- A robot's base is lowered onto two pins in its pedestal. A round pin fixes its place; this second pin, 650 mm away, fixes only its angle.
- Pedestal: a reamed 20 mm hole in an 18.6 mm plate. The pin must stay in it when the base is lifted off.
- Base: a reamed 20 mm hole in a foot 30 mm thick, resting on the plate.
- The spacing of the two pairs of holes can differ by 0.07 mm. The round pin has 0.03 mm of play all round.
- Eight bolts carry the working loads by friction. The pin takes knocks while the base comes down on a crane.
- Angle wanted: within 0.2 mrad.
- 800 a year.

Two round pins with 0.03 mm of play each would accept only 0.06 mm of spacing error, so this one is relieved along the line between them. Two milled flats, 14 mm apart, let it shift 0.043 mm that way; with the other pin's 0.03 that just covers 0.07. A narrower land would give more, at the price of bearing width.

Across the line the head is 19.94 mm, so the base can turn by about 0.06 / 650 = 0.09 mrad.

The pin is turned from 42CrMo4, which stands knocks from the casting, and blackened. Its lower 17 mm is 20.04 mm across and is pressed into the plate. The head stands 22 mm proud, and its last 6 mm taper to 16 mm, so the hole finds it while the base still swings.

CAD program (build123d, mm):

```python
"""Flat pin."""

import math
from build123d import *

def corners(x, y):
    return ((x, y), (-x, y), (-x, -y), (x, -y))


MIDDLE = ((0, 0),)
PIN_D = 20
PIN_LENGTH = 40
PIN_SINK = 18
PIN_FLATS = 14
CUT = Mode.SUBTRACT


def outline(points, radius=0.0):
    with BuildSketch() as sketch:
        area = sum(a[0] * b[1] - a[1] * b[0] for a, b in zip(points, [*points[1:], points[0]]))
        Polygon(*(points if area > 0 else points[::-1]), align=None)
        if radius:
            fillet(sketch.vertices(), radius)
    return sketch.sketch


def oblong(width, height, radius=0.0, at=(0, 0)):
    return outline([(at[0] + x, at[1] + y) for x, y in corners(width / 2, height / 2)], radius)


def slab(sketch, z0, z1, mode=Mode.ADD, on=Plane.XY, draft=0.0):
    """The sketch, extruded from z0 to z1; with draft it narrows toward z1."""
    return extrude(on.offset(z0) * sketch, abs(z1 - z0), dir=on.z_dir * math.copysign(1, z1 - z0), taper=draft, mode=mode)


def turned(profile, mode=Mode.ADD, on=Plane.XY, at=MIDDLE):
    """The profile (radius, z), revolved about the plane's normal at each of the spots."""
    solid = Solid.revolve(Plane.XZ * outline(profile).face(), 360, Axis.Z)
    return add([on.location * Pos(*spot) * solid for spot in at], mode=mode)


LOCATING_PIN = [(0, 0), (9, 0), (PIN_D / 2 + 0.02, 2), (PIN_D / 2 + 0.02, 17), (PIN_D / 2 - 0.03, 17.5), (PIN_D / 2 - 0.03, PIN_LENGTH - 6), (8, PIN_LENGTH), (0, PIN_LENGTH)]

with BuildPart() as part:
    turned(LOCATING_PIN)
    for side in (-1, 1):
        slab(oblong(10, 30, at=(side * (PIN_FLATS / 2 + 5), 0)), PIN_SINK, PIN_LENGTH, CUT)

result = part.part
```
